- Filter medium of a drop-in fine filter for a pool cleaner; it must hold back silt of 5 microns.
- Carrier: a PP frame of ten posts under a top ring, each 10 mm wide at the ring and 7.1 mm at the basket's floor. A collar on the same line reaches 11.5 mm down from the ring. The medium goes round the outside of the posts.
- Datum: outer face of the middle front post at the ring, x to the rear. There the posts' outer faces lie on a closed line through (0,±85), (73.4,±85) and (109,±65.1), with 10 mm corner radii. Down to the floor they lean in by 1.4 mm.
- Height from the basket's floor to the underside of the ring: 146.6 mm. The frame can rise 0.2 mm before it meets the basket's lid.
- Free space outside that line: at least 4 mm, which the water also needs to get away. It leaves through windows in the basket's wall, opposite the posts.
- Flow is outward; up to 0.1 bar when clogged.
- Rinsed and used again, in chlorinated water.
- 50,000 a year.

Silt calls for depth and area, so the medium is a 3 micron polyester needle felt, 2 mm thick, run round the whole frame. Less posts and collar, more than 0.05 m² stays open. At 2 mm it leaves at least half of the free space outside for the water.

The flow pushes the felt away from its posts. A closed band takes up tension, 0.01 MPa × 85 mm = 0.85 N per mm of height, but that holds it only once it has curved to a radius of 85 mm. Fixed at its seam alone, it would bow at least 70² / (8 × 85) = 7 mm between the seam and the front corner, onto the basket. So it must be welded to all ten posts, over their whole height but the lowest 3 mm. Each of these welds holds up to 0.01 MPa × 54 mm = 0.54 N per mm of height, in peel; that is still to be tried on a sample. Where the felt bows as far as the basket between two posts, the basket's wall bears it, and the windows opposite the posts stay open. Separate panels would need a seam on every post.

The band is a plain strip, 147.6 mm high and 524.4 mm long, cut on a steel-rule die with almost no waste and folded hot to the frame's corners. Its ends meet on the middle front post; there each end has nearly 5 mm of post to be welded to at the ring and 3.6 mm at the floor. The strip is 0.6 mm longer than its way round, so that its ends butt firmly where the seam is not welded.

A plain upright band would let silt past in two places, and both set its shape:

- Upright, it would be 1.4 mm off the posts at the floor, and the seam would be open behind. So it is folded to lean in with the posts, with the inner radius of its corners falling from 10 mm at the ring to 0.5 mm at the floor; the strip then stays straight, and the lean does not change its length. At the foot of the two front corners this fold brings the felt's outside 3.9 mm out from the posts' line at the ring. The basket's wall is 8.8 mm out there, so more than half of that space stays free too.
- If it only just filled the height, a slit forty times the silt's size would open under it when the frame rises by its 0.2 mm. So it is 147.6 mm high and welded to the collar all round, and its foot reaches 1 mm below the posts. As the frame can rise only 0.2 mm, the foot must give by 0.8 mm. So the welds on the posts end 3 mm above the posts' feet, and the 4 mm of felt below them are squeezed by a fifth; welded right down, the foot would keep the basket's lid from shutting. The foot is then pressed onto the floor, and the ring up against the lid.

CAD program (CadQuery, mm):

```python
"""Fine filter felt. A band of needle felt, 3 microns, closed on the front post.

Cut as a straight strip of 524.4 x 147.6 and folded hot. It is drawn free: the basket's floor squeezes its foot.

z is up. The brief's datum is at x = 156, y = 0, and the basket's floor at z = 35.2. BAY is the outline of the opening that takes the basket.
"""

import math
import cadquery as cq

SKIN = 2.5
BAY_Z = 186
BAY = [(146, 95, 10), (232, 95, 10), (275, 71, 10)]
BASKET_Z = 33
BASKET_WALL = 2.2
BASKET_LID_Z = BAY_Z + SKIN
BASKET_SKIRT = 4
FINE_Z, FINE_INSET, FINE_R, FELT = (BASKET_Z + BASKET_WALL, BASKET_LID_Z - BASKET_SKIRT - 0.2), 8, 20, 2  # the fine filter: at the ring its outside lies FINE_INSET inside the bay
FELT_FOOT, FELT_DRAFT, FELT_FOLD = 1, 0.55, 5.7  # reach below the posts; the posts' lean in degrees; how much tighter the corners get for each mm of lean, besides the 1 mm that the inset itself takes


def tan(degrees):
    return math.tan(math.radians(degrees))


def whole(half):
    """An outline from its half on the +y side."""
    return [*half, *((x, -y) for x, y in reversed(half))]


def outline(inset, radius):
    """The bay's outline moved inward by inset, its corners rounded by radius."""
    (left, top, _), (bend, _, _), (right, side, _) = BAY
    bevel = math.degrees(math.atan2(top - side, right - bend))
    points = whole([
        (left + inset, top - inset),
        (bend - inset * tan(bevel / 2), top - inset),
        (right - inset, side - inset * tan((90 - bevel) / 2)),
    ])
    return cq.Sketch().polygon([*points, points[0]]).vertices().fillet(radius).reset()


def felt_form(inset):
    """All that lies within a face of the felt, from the ring down to the foot. Its corners tighten as it leans in, so that the strip stays straight."""
    z0, z1 = FINE_Z[1] - SKIN, FINE_Z[0] - FELT_FOOT
    more = (z0 - z1) * tan(FELT_DRAFT)
    ring = outline(inset, FINE_R - inset)
    foot = outline(inset + more, FINE_R - FELT_FOLD * more - (inset + more))
    return (
        cq.Workplane("XY")
        .placeSketch(ring.moved(cq.Location((0, 0, z0))), foot.moved(cq.Location((0, 0, z1))))
        .loft(ruled=True)
    )


result = felt_form(FINE_INSET).cut(felt_form(FINE_INSET + FELT))
```
